This part covers a floor robot's right drive wheel and carries its swinging arm. Datum: x rearward from the axle, y outward from the robot's middle, z up from the floor.

- Wheel: 68 × 16.5 mm, y 106 to 122.5, axle at z 34.
- Arm: turns on a 3 mm pin at x −68, z 30, where it fills y 94.4 to 126.8. Its gear case lies outside y 125.
- Travel: 1.5° up, 22° down. Up, a lug (x 3 to 6.5, top at z 55.5 when level) presses with 22 N. Down, a horn of radius 1.3 at x −64, z 68, reaching from y 106 to 125, must stop.
- Spring: 7 mm across, pulling 13 N from x −59, y 133, z 65 to x 30.
- A micro switch, holes 6.5 mm apart, reports the drop.
- Chassis bosses: 6.2 mm across, tops at z 25, at (−81, 124), (−57, 86), (44, 110).
- Above z 70: stay within x −76 to 40, y 91 to 127.9, below z 75.5.
- 100,000 a year.

Pivot, stops, spring anchor and switch all have to agree with one another, so I put them in one ABS moulding and nothing needs adjusting.

It is a hood with 2 mm walls, open on the outside where the gear case swings. At the upper stop the tyre reaches z 69.8; the roof's inside is at 71.8.

The pin is pressed into the inner wall and an outer cheek, which leave the arm 0.3 to 0.4 mm of play at each end. A shelf at z 57.4 stops the lug after 1.5° and is 3.3 mm thick there. The same shelf carries the spring's upright peg, braced by ribs, and is notched where the spring swings down. A rib under the roof catches the horn at 22°, next to the switch's bosses.

Three ears take the screws. Two have cups that find their bosses, and the rear ear spreads along the end wall to carry the spring's steady pull. A window in the inner wall passes the leads.

The part in OpenSCAD (millimetres):

```openscad
// Right wheel housing.

$fn = 96;
eps = 0.01;

WALL = 2;
STEEP = 0.6;
TIGHT = 0.03;
PILOT_SMALL = 1.75;
CLEAR_BIG = 3.4;
BOSS_BIG = 6.2;
BOSS_SMALL = 5;
DECK_Z = 70;
SWITCH_H = 5;
SWITCH_HOLES = [[5.7, -3.25], [5.7, 3.25]];
WHEEL_D = 68;
AXLE_Z = WHEEL_D / 2;
PIVOT_AT = [-68, -4];
HORN_AT = [-64, 34];
PEG_AT = [-59, 31];
ARM_DROP = 22;
HOOD_X = [-75, 39];
HOOD_Y = [92, 126.9];
HOOD_Z = 25;
HOOD_ROOF = 71.8;
SHELF_Z = 57.4;
HOOD_EARS = [[-81, 124], [-57, 86], [44, 110]];
EAR_ROOTS = [[-76, 121], [-57, 91], [40, 110]];
SPRING_Y = 133;
ANCHOR_X = 30;
PEG_D = 4;
HOOK_SEAT = AXLE_Z + PEG_AT[1] - 0.5;  // the seat of the spring's rear hook
SPRING_WAY = [16, SPRING_Y - 4];  // the corner of the shelf's notch
DROPPED_HORN = turned(HORN_AT, PIVOT_AT, -ARM_DROP);
DROP_SWITCH = [-46, 111.5, AXLE_Z + DROPPED_HORN[1]];

x0 = HOOD_X[0];
x1 = HOOD_X[1];
y0 = HOOD_Y[0];
y1 = HOOD_Y[1];
sx = DROP_SWITCH[0];
sy = DROP_SWITCH[1];
sz = DROP_SWITCH[2];

function turned(point, about, angle) =
    let (d = point - about)
    about + [d[0] * cos(angle) - d[1] * sin(angle), d[0] * sin(angle) + d[1] * cos(angle)];

module rect(x0, x1, y0, y1) {
    translate([x0, y0]) square([x1 - x0, y1 - y0]);
}

module disc(d, at = [0, 0]) {
    translate(at) circle(d = d);
}

// Extrusion of a convex outline from z0, where it has its full size, to z1;
// the draft narrows it on the way.
module prism(z0, z1, draft = 0) {
    up = z1 > z0;
    hull() {
        translate([0, 0, z0]) mirror([0, 0, up ? 0 : 1])
            linear_extrude(eps) children();
        translate([0, 0, z1]) mirror([0, 0, up ? 1 : 0])
            linear_extrude(eps)
                offset(delta = -(abs(z1 - z0) - eps) * tan(draft)) children();
    }
}

module housing_envelope(top = HOOD_ROOF + WALL) {
    prism(HOOD_Z, top, STEEP)
        polygon([[x0, y0 + 3], [x0 + 3, y0], [x1, y0], [x1, y1], [x0, y1]]);
}

module ears() {
    for (k = [0 : 2])
        prism(HOOD_Z, HOOD_Z + WALL) {
            disc(9.2, HOOD_EARS[k]);
            disc(8, EAR_ROOTS[k]);
        }
    // the rear ear spreads along its wall
    prism(HOOD_Z, HOOD_Z + WALL) {
        disc(9.2, HOOD_EARS[2]);
        disc(1.6, [x1 - 1, y0 + 3]);
        disc(1.6, [x1 - 1, y1 - 3]);
    }
    // cups that find two of the chassis' bosses
    for (k = [0, 2])
        prism(HOOD_Z - 1.5, HOOD_Z + WALL) disc(9.2, HOOD_EARS[k]);
}

// hood, open toward the gear case
module hood() {
    difference() {
        union() {
            housing_envelope();
            ears();
        }
        for (k = [0, 2])
            prism(HOOD_Z - 1.5 - eps, HOOD_Z, 15) disc(BOSS_BIG + 0.9, HOOD_EARS[k]);
        prism(HOOD_Z - eps, HOOD_ROOF, STEEP)
            polygon([
                [x0 + WALL, y0 + 3.3], [x0 + 3.3, y0 + WALL], [x1 - WALL, y0 + WALL],
                [x1 - WALL, y1 - WALL], [x0 + WALL, y1 - WALL]
            ]);
        prism(HOOD_Z - eps, HOOD_ROOF, STEEP) rect(x0 + WALL, 1, y1 - 5, y1 + 5);
        prism(HOOD_Z - eps, SHELF_Z, STEEP) rect(-5, x1 - WALL, y1 - 5, y1 + 5);
    }
}

// outer cheek of the pivot
module cheek() {
    prism(HOOD_Z, 35, STEEP) rect(x0, x0 + WALL, y1 - 1, y1 + 3);
    prism(HOOD_Z, 35, STEEP) rect(x0, -64.3, y1 + 0.2, y1 + 3);
}

// shelf with the spring's anchor
module shelf() {
    translate([0, 0, SHELF_Z]) linear_extrude(WALL)
        difference() {
            rect(1.5, x1 - 2.5, y1 - 1.5, SPRING_Y + 4.5);
            // the spring swings into it as the wheel drops
            rect(0, SPRING_WAY[0], SPRING_WAY[1], SPRING_Y + 10);
        }
    prism(SHELF_Z + 1, SHELF_Z + 3.3) rect(1.7, 12, y1 - 1.5, SPRING_WAY[1] - 0.2);
    prism(SHELF_Z + 1, DECK_Z - 0.5, STEEP) disc(PEG_D + 0.15, [ANCHOR_X, SPRING_Y]);
    prism(SHELF_Z + 1, HOOK_SEAT, STEEP)
        rect(ANCHOR_X, x1 - 3.5, SPRING_Y - 0.8, SPRING_Y + 0.8);
    prism(SHELF_Z + 1, HOOK_SEAT, STEEP)
        rect(ANCHOR_X - 0.8, ANCHOR_X + 0.8, y1 - 1.5, SPRING_Y);
    prism(SHELF_Z + 1, 69, STEEP) rect(x1 - 4.4, x1 - 2.7, y1 - 1.5, SPRING_Y + 4);
}

// lower stop and switch bosses
module switch_mount() {
    root = HOOD_ROOF + 0.5;
    face = sz + SWITCH_H / 2;
    prism(root, sz - 1.5, STEEP) rect(DROPPED_HORN[0] + 1.2, -38, 119.5, 121.7);
    for (p = SWITCH_HOLES)
        prism(root, face, STEEP)
            disc(BOSS_SMALL + 2 * (root - face) * tan(STEEP), [sx, sy] + p);
}

module switch_pilots() {
    for (p = SWITCH_HOLES)
        prism(sz + SWITCH_H / 2 - eps, HOOD_ROOF + WALL + eps, STEEP)
            disc(PILOT_SMALL, [sx, sy] + p);
}

module housing_pin_holes() {
    for (span = [[80, y0 + 3], [y1 - 1, 150]])
        translate([PIVOT_AT[0], span[1], AXLE_Z + PIVOT_AT[1]])
            rotate([90, 0, 0])
                cylinder(d = 3 - TIGHT, h = span[1] - span[0]);
}

difference() {
    union() {
        hood();
        cheek();
        shelf();
        switch_mount();
    }
    switch_pilots();
    for (ear = HOOD_EARS)
        prism(HOOD_Z - eps, HOOD_Z + WALL + eps) disc(CLEAR_BIG, ear);
    prism(HOOD_Z - eps, 66, STEEP) rect(-51, -36, y0 - 2, y0 + 4);
    housing_pin_holes();
}
```
